- Hidden beam under the middle of a welding table's perforated top.
- Datum: centre of the working face; x along the beam, depth downward.
- The top's underside is at depth 8. Its 16.1 mm holes lie in rows 25 mm either side of the beam's centreline and must stay clear.
- Each end meets an upright plate, 8 ±0.2 mm thick, with its inner face at x = ±392. Each has two slots, 8.4 x 20.3 mm, at depths 50 and 100. The outer faces are clamping faces, so nothing may pass them.
- Two cross beams, 8 ±0.2 mm thick, pass at x = ±150, from depth 8 to 140. Each is slotted from its upper edge to depth 74.1, and all must touch the top.
- The surrounding frame hides anything above depth 150.
- Load: 5,000 N spread along the length.
- Mass at most 5.5 kg.
- 300 a year, used indoors amid welding spatter.

A plate on edge is stiff downward and thin sideways: at 8 mm it clears the hole edges by 12.95 mm. It is laser-cut S355, 132 mm deep, and its straight upper edge supports the top.

The cross beams are slotted from above, so this one is slotted from below, 8.4 mm wide and 66.1 mm deep. That leaves 0.15 mm between the slot floors, and neither beam holds the other off the top. These slots are the weakest sections. Taken as simply supported, the rib sees 418,000 N mm there. The slots' 1 mm corner reliefs leave 64.9 mm of depth, so the stress is 418,000/(8 x 64.9²/6) = 74 N/mm², far below the steel's 355.

A solid rib would weigh about 6.5 kg. Three windows, 50 mm high and 150, 200 and 150 mm long, bring it to 4.9 kg. They stop 50 mm short of each crossing's centre, and their corners have a 15 mm radius.

Two tabs at each end are 20 mm long and 7.7 mm high, so they stay inside the end plates.

The model, in CadQuery:

```python
"""Long rib, drawn flat: x runs along it, y = 0 is the working face, depth is -y, and its centreline is at z = T / 2."""

import cadquery as cq

LENGTH = 800  # of the table, along x here
T = 8  # all plates; the heavy tables of the 16 system have 12, so this one takes bolts with a grip for 8
T_TOL = 0.2  # either way: levelled laser-grade sheet is ordered to this, and each sheet is measured
SHORT_TAB = 20
SLOT_W = T + T_TOL + 0.2  # still has play on the thickest sheet
TAB_H = T - T_TOL - 0.1  # stays under the clamping face of the thinnest sheet
LEAD_IN = 0.5  # on a tab's corners
RELIEF_R = 1
APRON_TAB_DEPTHS = (50, 100)  # middles of the tabs at each end
CROSS_RIB_Y = 150
RIB_DEPTH = 140
HALVING_DEPTH = (T + RIB_DEPTH) / 2  # the ribs' slots meet here
HALVING_PLAY = 0.15  # between the slots' floors, so that every rib bears on the top
WINDOW_DEPTH, WINDOW_H, WINDOW_R = 65, 50, 15  # middle, height and corners
WINDOW_MARGIN = 50  # from a window to the next rib's middle or to the outer face


def cut_slots(plate, places, width, height):
    """Slots, or notches if centred on an edge, with a relief in each corner."""
    reliefs = cq.Workplane("XY").rarray(width, height, 2, 2).circle(RELIEF_R).extrude(T)
    slot = cq.Workplane("XY").rect(width, height).extrude(T).union(reliefs)
    for x, y in places:
        plate = plate.cut(slot.translate((x, y, 0)))
    return plate


def add_tabs(plate, places, length, angle):
    """Tabs that point along angle, with a lead-in, and relieved at the root so that the shoulders seat."""
    half = length / 2
    tab = (
        cq.Workplane("XY")
        .polyline([(0, -half), (TAB_H - LEAD_IN, -half), (TAB_H, LEAD_IN - half),
                   (TAB_H, half - LEAD_IN), (TAB_H - LEAD_IN, half), (0, half)])
        .close()
        .extrude(T)
        .rotate((0, 0, 0), (0, 0, 1), angle)
    )
    reliefs = cq.Workplane("XY").pushPoints([(0, -half), (0, half)]).circle(RELIEF_R).extrude(T)
    for x, y in places:
        plate = plate.union(tab.translate((x, y, 0))).cut(reliefs.translate((x, y, 0)))
    return plate


def make_rib(span, crossings, open_at):
    """A windowed rib between two aprons; its halving slots open at the depth open_at."""
    plate = cq.Workplane("XY").center(0, -HALVING_DEPTH).rect(span - 2 * T, RIB_DEPTH - T).extrude(T)
    plate = add_tabs(plate, [(span / 2 - T, -depth) for depth in APRON_TAB_DEPTHS], SHORT_TAB, 0)
    plate = add_tabs(plate, [(T - span / 2, -depth) for depth in APRON_TAB_DEPTHS], SHORT_TAB, 180)
    plate = cut_slots(plate, [(x, -open_at) for x in crossings], SLOT_W, RIB_DEPTH - T + HALVING_PLAY)
    bays = [-span / 2, *crossings, span / 2]
    for start, end in zip(bays, bays[1:]):
        window = (
            cq.Workplane("XY")
            .center((start + end) / 2, -WINDOW_DEPTH)
            .rect(end - start - 2 * WINDOW_MARGIN, WINDOW_H)
            .extrude(T)
            .edges("|Z")
            .fillet(WINDOW_R)
        )
        plate = plate.cut(window)
    return plate


result = make_rib(LENGTH, (-CROSS_RIB_Y, CROSS_RIB_Y), open_at=RIB_DEPTH)
```
